- Seals a spray or gas manifold against a flat pad on the outside of a rinsing bowl.
- Both faces are flat, 46 × 170. Datum: their centre.
- Eight 12 mm openings in the pad lie on the long centre line at 18 mm pitch, symmetrical about the centre. Nozzles or gas jets point through them.
- Six M4 screws at 18.5 either side of that line, at -76, 0 and 76 along it, pull the manifold down.
- Inside is spray at next to no pressure, then nitrogen at up to 80 °C. The supply pressure stays inside the manifold.
- Touches DI water and dilute peroxide, and must not shed particles.
- One manifold is plastic, so clamping must stay gentle.
- Four a machine, 600 a year.

The joint sees almost no pressure, but it does see 80 °C, clean water and a plastic manifold that mustn't be clamped hard. Soft silicone sheet seals at low force and stands the heat and the water.

It is 1.5 mm thick. Don't tighten it to a thickness: 1.25, a squeeze of 17%, is out of reach of gentle clamping. Rubber keeps its volume, and from the strips 17 mm wide beside the holes it hardly gets out sideways. At 40 Shore A, if it grips both faces, that squeeze takes some 11 MPa, or 75 kN on 6800 mm². Even a tenth of that is 1.25 kN a screw and 55 MPa under its head, and the plastic manifold's PVDF yields at about 50. Tighten the screws to 0.3 N m instead, on top of the torque at which they run in. Each then pulls with about 375 N, and the six press the sheet with 0.33 MPa. Between flat faces that holds back spray at next to no pressure. I make it one sheet, not eight rings: it needs no grooves in the pad and can't be fitted with a ring missing.

The outline fills the 46 × 170 faces, with corners of 2 mm, so no open slot runs round the joint. The eight holes are 12 mm like the pad's, so the rubber neither shades a nozzle nor leaves a pocket. Between them stay strips 6 mm wide. Six 4.5 holes clear the screws.

At 600 a year a steel-rule die cuts outline and holes in one stroke.

The part in OpenSCAD (millimetres):

```openscad
// Manifold gasket.

$fn = 96;

CLEAR_4 = 4.5;
SIDES = [-1, 1];
MANIFOLD_B = 46;
MANIFOLD_L = 170;
MANIFOLD_SCREWS = [for (x = SIDES, y = [-1, 0, 1]) [x * 18.5, y * 76]];
NOZZLE_Y = [for (k = [0:7]) (k - 3.5) * 18];
GASKET_T = 1.5;
NOZZLE_HOLE = 12;
CORNER_R = 2;


module oblong(width, height, radius) {
    offset(r = radius)
        square([width - 2 * radius, height - 2 * radius], center = true);
}

linear_extrude(GASKET_T)
    difference() {
        oblong(MANIFOLD_B, MANIFOLD_L, CORNER_R);
        for (y = NOZZLE_Y)
            translate([0, y]) circle(d = NOZZLE_HOLE);
        for (p = MANIFOLD_SCREWS)
            translate(p) circle(d = CLEAR_4);
    }
```
